A shaft coupling, 95 mm across, turns at 3,500 rpm inside the cast bell that joins a vacuum pump to its motor. The bell's barrel is 196 mm outside, concentric with the shaft, and has a hand window on one side. We need that window closed against fingers, with air still passing through. No opening may exceed 8 mm.

Measure x from the bell's motor face, and angles downward from the horizontal on the window's side. The window runs from x 54 to 190 mm and from 15° to 61°. Four M5 threads lie at x 47 and 197 mm, at 23° and 63°. Flanges and ribs leave the barrel free from x 32 to 219 mm and from 8.5° to 81°.

The only load is a hand leaning on it. It stands in a chemical plant's pump bay. We build 50 a year.

The window has to be covered on all sides without meeting the ribs. The guard is therefore 164 mm long and spans 60°, from 9° to 69°. It overlaps the window by 14 mm at each end and by 10 and 14 mm along the other two edges.

It is 1.5 mm DC01 sheet, laser-cut flat and then rolled to 98 mm inside radius, so it lies on the barrel without brackets. Cutting first means that every hole is made in one flat operation.

Air passes through 132 holes of 6 mm, or 132 x 28.3 = 3,730 mm². They keep a fingertip out, and the coupling is still 98 - 47.5 = 50.5 mm behind them. Staggered rows leave at least 2.7 mm of metal between holes. All of them lie over the window, so none is blocked by the casting.

Four 5.5 mm holes take the M5 screws. Tumbling breaks the cut edges before painting.

The model, in FreeCAD:

```python
"""Coupling guard. Rolled about x.

x = 0 is the guard's middle, 122 mm from the bell's motor face. Angles are the brief's plus 180 degrees.
"""

import math

import FreeCAD as App
import Part
from FreeCAD import Vector

SIDES = (-1, 1)
UNC_12 = 12.7  # 1/2-13 UNC
CLEAR = {4: 4.5, 5: 5.5, 6: 6.6, 8: 9, 10: 11, 12: 13.5, UNC_12: 13.5, 14: 15.5, 16: 17.5}
BELL_R = 98
GUARD_L = 164
GUARD_T = 1.5
GUARD_ANGLES = (189, 249)
GUARD_HOLE_D, GUARD_PITCH, GUARD_COLUMNS, GUARD_ROWS, GUARD_ROW_ANGLE = 6, 11, 12, 11, 4


def polar(r, angle):
    return r * math.cos(math.radians(angle)), r * math.sin(math.radians(angle))


def drill(x, angle, d):
    """A radial cylinder through the guard's wall."""
    depth = 4 * GUARD_T
    start = Vector(x, *polar(BELL_R - depth / 2, angle))
    return Part.makeCylinder(d / 2, depth, start, Vector(0, *polar(1, angle)))


def prism(section, x0, x1):
    """A section in y and z, drawn along x."""
    return section.translated(Vector(x0, 0, 0)).extrude(Vector(x1 - x0, 0, 0))


def sector(r0, r1, a0, a1):
    inner = [Vector(0, *polar(r0, a)) for a in (a0, (a0 + a1) / 2, a1)]
    outer = [Vector(0, *polar(r1, a)) for a in (a0, (a0 + a1) / 2, a1)]
    return Part.Face(Part.Wire([
        Part.Arc(*outer).toShape(),
        Part.LineSegment(outer[2], inner[2]).toShape(),
        Part.Arc(inner[2], inner[1], inner[0]).toShape(),
        Part.LineSegment(inner[0], outer[0]).toShape(),
    ]))


GUARD_SCREWS = [(side * (GUARD_L / 2 - 7), angle) for side in SIDES for angle in (GUARD_ANGLES[0] + 14, GUARD_ANGLES[1] - 6)]
GUARD_ROW_STARTS = [((0.25 + row % 2 / 2 - GUARD_COLUMNS / 2) * GUARD_PITCH, GUARD_ANGLES[0] + 10 + row * GUARD_ROW_ANGLE) for row in range(GUARD_ROWS)]

holes = [(x + k * GUARD_PITCH, angle) for x, angle in GUARD_ROW_STARTS for k in range(GUARD_COLUMNS)]
guard = prism(sector(BELL_R, BELL_R + GUARD_T, *GUARD_ANGLES), -GUARD_L / 2, GUARD_L / 2)
guard = guard.cut([drill(x, angle, CLEAR[5]) for x, angle in GUARD_SCREWS])
guard = guard.cut([drill(x, angle, GUARD_HOLE_D) for x, angle in holes])

result = guard
Part.show(result)
```
